A toy robot's head has a separate coloured panel on its left side, under the headphone. Datum: head centre; x left, y back, z up, in mm.

Styling gives the outer surface: a rounded oval, 77 high and 93 long at mid-plane, closing to a flat at x 41.3. The panel covers the head from x 28.7 outward and from y −32.8 back. There the red face surround pushes a tab into its front edge, 3.8 deep, 16 high at the root and 13 at the tip, centred at z −1.5. The surround's edge leans 0.6 degrees, so that its opening widens outward.

Behind it, the head has a flat wall at x 28.7, which begins at y −21 (in front of that, only the edge of the head's 2 mm skin lies at x 28.7), and two screw bosses ending at x 39.5, at y 1.5, z ±8.5. Their 2.3 mm screws hold the ear cushion, which sits on the flat. A speaker plug passes at y 7.8, z 0 and needs 7.6. Keep a radius of 10.6 free round the shoulder, at y 0, z −38.8.

Children press on it. 200,000 a year.

The cushion's two screws can hold this panel as well, so it needs no fastening of its own. I make it a plain ABS shell, 1.8 mm thick, which exactly fills the gap between the bosses at x 39.5 and the cushion at 41.3. The screws clamp it there, and its rim stands on the head's wall and skin at x 28.7. A press on the middle goes into the bosses. Only the front edge has nothing behind it: it arches free over some 39 mm, and passes a press on to the rim at its two ends and to the bosses.

The edge keeps 0.15 mm from the red surround at x 28.7, and leans 0.6 degrees so that the panel draws from its mould and drops into place. The surround leans the other way, so the gap widens outward, to about 0.3 mm round the notch.

The flat has two 2.5 mm screw holes and a 7.6 mm hole for the plug. The lower edge is cut out round the shoulder.

With no ribs or hooks inside, nothing can sink into the visible face.

The model, in CadQuery:

```python
"""Left panel. Here z counts from the floor, so the head's centre is at z 108; x and y are the brief's."""

import math
import cadquery as cq

WALL = 2.0
DRAFT, SEAM = 0.6, 0.15
CLEAR_D = 2.5
HEAD_Z, HEAD_SIDE, HEAD_FRONT, HEAD_BACK, HEAD_HIGH = 108, 43, 48, 46, 39
HEAD_FULL, FRONT_FULL, BROW_FULL, NAPE_FULL = 2.35, 2.55, 2.1, 2.2
FACE_Z = 106.5
PANEL_X, PANEL_Y, PANEL_SINK = 28.7, -32.8, 0.4
TAB_Y, TAB_ROOT, TAB_TIP, TAB_R = -29, 8, 6.5, 2.5
EAR_X = 41.3
EAR_Y = 1.5
EAR_SCREW_R, EAR_HOLE_X, EAR_HOLE_D = 8.5, 6.3, 7.6  # the speaker's plug passes the hole
SHOULDER_Z = 69.2
SHOULDER_R = 9.6


def hoop(x, right, left, high, full, count=24):
    """A closed oval, beginning at its bottom; full(cos, sin) says how square it is there."""
    points = []
    for k in range(count):
        c, s = math.sin(k * math.tau / count), -math.cos(k * math.tau / count)
        r = (abs(c) ** full(c, s) + abs(s) ** full(c, s)) ** (-1 / full(c, s))
        points.append(cq.Vector(x, r * c * (right if c > 0 else left), HEAD_Z + r * s * high))
    edge = cq.Edge.makeSpline(points, periodic=True, parameters=list(range(count + 1)))
    return cq.Wire.assembleEdges([edge])


def head_form(inset):
    """The head, so far inside its skin, lofted from ear to ear."""
    side, end, sections = HEAD_SIDE - inset, EAR_X - max(inset - PANEL_SINK, 0), []
    full = lambda c, s: (NAPE_FULL + HEAD_FULL + BROW_FULL + NAPE_FULL) / 4 + (HEAD_FULL - BROW_FULL) / 2 * s * c * (1 - c) / 1.2
    for k in range(-9, 10):
        x = end * math.sin(k * 0.15) / math.sin(1.35)
        half = lambda size, n: (size - inset) * (1 - abs(x / side) ** n) ** (1 / n)
        sections.append(hoop(x, half(HEAD_BACK, HEAD_FULL), half(HEAD_FRONT, FRONT_FULL), half(HEAD_HIGH, HEAD_FULL), full))
    return cq.Workplane(obj=cq.Solid.makeLoft(sections))


def panel_prism(inset):
    """The side of the head that a panel covers, round the tab of the face surround."""
    corners = [
        (PANEL_Y, HEAD_Z - HEAD_SIDE),
        (HEAD_BACK, HEAD_Z - HEAD_SIDE),
        (HEAD_BACK, HEAD_Z + HEAD_SIDE),
        (PANEL_Y, HEAD_Z + HEAD_SIDE),
        (PANEL_Y, FACE_Z + TAB_ROOT),
        (TAB_Y, FACE_Z + TAB_TIP),
        (TAB_Y, FACE_Z - TAB_TIP),
        (PANEL_Y, FACE_Z - TAB_ROOT),
    ]
    figure = cq.Wire.makePolygon([cq.Vector(PANEL_X, y, z) for y, z in corners], close=True)
    for y, radius in ((PANEL_Y, 0.8), (TAB_Y, TAB_R)):
        tab = [v for v in figure.Vertices() if abs(v.Y - y) < 0.01 and abs(v.Z - FACE_Z) < TAB_ROOT + 0.01]
        figure = figure.fillet2D(radius, tab)
    return (
        cq.Workplane("YZ", origin=(PANEL_X, 0, 0))
        .newObject([figure])
        .toPending()
        .offset2D(-inset, "intersection")
        .extrude(HEAD_SIDE - PANEL_X, taper=DRAFT)
    )


def make_left_panel():
    shoulder = (
        cq.Workplane("YZ", origin=(PANEL_X - 1, 0, SHOULDER_Z))
        .circle(SHOULDER_R + 1)
        .extrude(8, taper=DRAFT)
    )
    ear = cq.Workplane("YZ", origin=(EAR_X, 0, 0))
    screws = (
        ear.pushPoints([(EAR_Y, HEAD_Z - EAR_SCREW_R), (EAR_Y, HEAD_Z + EAR_SCREW_R)])
        .circle(CLEAR_D / 2)
        .extrude(-WALL - 1)
    )
    plug = (
        cq.Workplane("YZ", origin=(EAR_X, EAR_Y + EAR_HOLE_X, HEAD_Z))
        .circle(EAR_HOLE_D / 2)
        .extrude(-WALL - 1)
    )
    return (
        head_form(PANEL_SINK)
        .intersect(panel_prism(SEAM))
        .cut(head_form(PANEL_SINK + WALL - 0.2))
        .cut(shoulder)
        .cut(screws)
        .cut(plug)
    )


result = make_left_panel()
```
